This plug joins a pool cleaner's hose connector to a fitting that stays in the pool wall. The owner pushes it in and twists it to lock.

Datum: the connector's end face, z = 0, with z into the wall.

- Wall fitting: smooth bore 43.2 mm. Two opposite lands hold the plug from behind; their backs lie at z = 24. Whatever goes behind them passes the bore first.
- Seal: standard O-ring, 38 × 3 mm.
- Connector: a socket 37.5 mm in diameter at z = 0 and 37.2 mm at its floor, z = -8.4. The joint is permanent.
- A loose disc, 32 mm in diameter and 1.4 mm thick, rests on that floor inside the plug. It must be held lightly, yet come out through the plug.
- Up to 3 bar.
- Chlorinated water, sun; 40,000 a year.

Three ribs of 43 mm guide the plug in the bore with 0.1 mm a side. The first two also form the O-ring's groove, on a root of 38.3 mm. That leaves 2.45 mm for the 3 mm cord, a squeeze of 18%.

Two lugs, 12 mm wide and 3.8 mm thick, start at z = 24 and lock behind the lands. Their tips are rounded to the same 43 mm as the ribs, as square ones would jam in the bore. At 3 bar the plug is pushed out with 1,466 mm² × 0.3 MPa = 440 N, which shears the lugs' roots at only about 5 MPa.

The rear end is glued into the socket. The bore is 32 mm there and widens to 33.2 mm at the wall end, so the disc sits snug at the bottom and is free once it moves. ASA stands the sun and takes glue. The plug is moulded lying in the parting face, with one core drawn out toward the wall end.

The part in CadQuery (millimetres):

```python
"""Bayonet plug. It fits the quick-disconnect socket of a 1 1/2 in NPT wall fitting, which stays in the pool: the O-ring is squeezed 18% in its bore of 43.2, and the two lugs turn in behind its lands. The connector's end face, the brief's z = 0, lies at z = 60 here (PLUG_Z)."""

import cadquery as cq

BODY_L = 52
BAYONET_ENDS = (BODY_L - 0.4, BODY_L + 36)
PLUG_Z, PLUG_R, PLUG_ROOT = BODY_L + 8, 21.5, 19.15

z, root = PLUG_Z, PLUG_ROOT
ribs = [p for low, high in ((4.2, 6.6), (10.5, 13.5), (18, 21)) for p in ((root, z + low), (PLUG_R, z + low + 0.15), (PLUG_R, z + high - 0.3), (root, z + high))]
plug = (
    cq.Workplane("XZ")
    .polyline([
        (16, BAYONET_ENDS[0]),
        (18.2, BAYONET_ENDS[0]),
        (18.58, BODY_L + 0.6),
        (18.68, z),
        (root, z),
        *ribs,
        (root, BAYONET_ENDS[1]),
        (16.6, BAYONET_ENDS[1]),
    ])
    .close()
    .revolve(360, (0, 0, 0), (0, 1, 0))
)

# the lugs are rounded like the ribs, as they go through that bore first
bore = cq.Workplane("XY", origin=(0, 0, z)).circle(PLUG_R).extrude(BAYONET_ENDS[1] - z)
lug = (
    cq.Workplane("XZ", origin=(0, -17.2, z + 25.9))
    .rect(12, 3.8)
    .extrude(PLUG_R + 1 - 17.2, taper=3)
    .intersect(bore)
)
plug = plug.union(lug).union(lug.rotate((0, 0, 0), (0, 0, 1), 180))

result = plug
```
